Below the service hatch at each end of a transfer cart, the steel frame needs a cross member that holds the hatch's lower edge and the bumper. It is welded between two posts whose inner faces are 740 mm apart. Heights are from the floor, and widths from the cart's centreline. The hatch opening begins at 167 mm, and nothing may hang below 80. The hatch takes M6 screws at 143 mm height, at 0 and ±338. The bumper takes M6 screws at 100 mm height, at 0 and ±300, and two of its leads pass inward at the same height, at ±200, in sleeves 7.7 mm across. Should the cart be driven on against an obstacle, the bumper can press with 11 kN at the middle. Eighty a year.

I use S355 box tube of 60 x 80 x 6 mm, sawn to 740 and welded between the posts. Standing 80 high, it runs from 85 to 165 mm above the floor. That ends just under the hatch opening, and both screw rows, 43 mm apart, fall on the flat of one wall, clear of the rounded corners.

The 6 mm wall gives an M6 screw one diameter of thread, so no nuts are needed inside a closed tube. The threads are drilled and tapped in a jig after welding, when the posts can no longer pull them out of place. Two 8 mm holes go through both walls for the lead sleeves.

With 11 kN at the middle and the ends taken as hinged, the moment is 2.0 kN m. Rounded corners and the two threads at the middle leave a section modulus of about 23 cm³, so that is about 90 MPa, far below yield.

The model, in CadQuery:

```python
"""Hatch sill. The origin is its centre, on the cart's centreline and 125 mm above the floor; x runs across the cart."""

import cadquery as cq

WIDTH = 2000
CHAMFER = 120
BODY_LOW, BODY_TOP = 85, 485
BODY_MID = (BODY_LOW + BODY_TOP) / 2
CORNER_LEG = 120
CORNER_SCREW_IN = 12
HATCH_SCREWS = [(y, BODY_MID + z) for y in (-338, 0, 338) for z in (-142, 142)]
BUMPER_Z = 100
LEAD_HOLE = 8
END_LEAD_Y = 200
BEAM = 80
POST = 60
TUBE_WALL = 6  # an M6 cover screw engages one diameter
LONG_Y = 400
END_POST_Y = WIDTH / 2 - CHAMFER - CORNER_LEG + CORNER_SCREW_IN
BAY_Y = LONG_Y - POST / 2
END_SILL = (LONG_Y + POST / 2, END_POST_Y - POST / 2)
END_SILL_Y = sum(END_SILL) / 2
END_BUMPER_SCREWS = (-END_SILL_Y, -300, 0, 300, END_SILL_Y)
BOTH = (-1, 1)


def chassis_tube(length, w, h, outer, leads):
    """A box tube along x; its outer face looks to +y. M6 threads: outer (x, z). Leads pass both walls."""
    bore = (
        cq.Workplane("XY")
        .box(length, w - 2 * TUBE_WALL, h - 2 * TUBE_WALL)
        .edges("|X")
        .fillet(0.5 * TUBE_WALL)
    )
    tube = cq.Workplane("XY").box(length, w, h).edges("|X").fillet(1.5 * TUBE_WALL).cut(bore)

    outer_face = cq.Workplane("XZ", origin=(0, w / 2, 0))
    threads = outer_face.pushPoints(outer).circle(6 / 2).extrude(TUBE_WALL + 1)
    lead_holes = outer_face.pushPoints(leads).circle(LEAD_HOLE / 2).extrude(w)
    return tube.cut(threads).cut(lead_holes)


mid = BODY_LOW + BEAM / 2
outer = [(y, z - mid) for y, z in HATCH_SCREWS if z < BODY_MID] + [(y, BUMPER_Z - mid) for y in END_BUMPER_SCREWS[1:4]]

result = chassis_tube(2 * BAY_Y, POST, BEAM, outer=outer, leads=[(s * END_LEAD_Y, BUMPER_Z - mid) for s in BOTH])
```
